- Three of these carry the upper body of a delivery robot above its base. Lidars 38 tall stand in the gap and look out.
- Below: a flat aluminium deck, 3 thick, with captive M6 nuts under it. Above: a flat aluminium floor, 3 thick. Both have two holes for each riser, 120 apart.
- The gap must be 44 to 45, and the same at all three.
- M6 screws are put in from above and pass through floor, riser and deck.
- Room for each: a strip 156 long and 28 wide, centred on its two screws.
- Load: at most 400 N down on each, from 45 kg of body and goods, centred about 400 up, in a stop at 1.2 m/s².
- Indoors, behind a cover. 6,000 a year.

The gap's height matters most, and stock box section holds it without machining. A 25.4 x 44.45 mm tube with 2 mm walls, laid on its narrow side, gives 44.45 mm. That clears the 38 mm lidars by more than 6 mm. Three pieces sawn from the same section agree in height.

Each is 150 mm long, so 15 mm remains beyond each screw. The 25.4 mm width stays inside the 28 mm strip. Two 6.6 mm holes, 120 mm apart, go through both walls and let the M6 screws pass.

The load is small: 400 N on two upright walls of 150 x 2 mm is 0.7 MPa. The screws press much harder. At the usual 10 N m an M6 screw pulls about 10 / (0.2 x 0.006) = 8300 N, while a 2 mm wall of S235 caves in at about 4π x 235 x 2² / 4 = 3000 N on its middle. The screws must therefore be tightened to 3 N m only. That still gives 2500 N each, ample against the 45 x 1.2 = 54 N sideways in a stop. A solid bar would stand full tightening, which isn't needed here, and would weigh 1.3 kg instead of 0.3 kg.

S235 is drilled and then powder coated black against rust.

The part in FreeCAD (millimetres):

```python
"""Riser."""

import FreeCAD as App
import Part
from FreeCAD import Vector

SIDES = (1, -1)
CLEAR = {2: 2.4, 3: 3.4, 4: 4.5, 5: 5.5, 6: 6.6}
RISER, RISER_WALL, RISER_BOLTS = (150, 25.4, 44.45), 2, 120


def grown(size, by):
    return size[0] + 2 * by, size[1] + 2 * by


def rounded_bar(size, radius):
    """A bar along x, as long as the riser and centred in it, with its long edges rounded."""
    width, height = size
    corner = Vector(-RISER[0] / 2, -width / 2, (RISER[2] - height) / 2)
    bar = Part.makeBox(RISER[0], width, height, corner)
    long_edges = [e for e in bar.Edges if abs(e.BoundBox.XLength - RISER[0]) < 0.01]
    return bar.makeFillet(radius, long_edges)


def holes(points, d):
    """Round cutters along z, right through the riser."""
    return [Part.makeCylinder(d / 2, RISER[2] + 2, Vector(x, y, -1)) for x, y in points]


riser = rounded_bar(RISER[1:], 2 * RISER_WALL)
riser = riser.cut(rounded_bar(grown(RISER[1:], -RISER_WALL), RISER_WALL))
for hole in holes([(s * RISER_BOLTS / 2, 0) for s in SIDES], CLEAR[6]):
    riser = riser.cut(hole)

result = riser
Part.show(result)
```
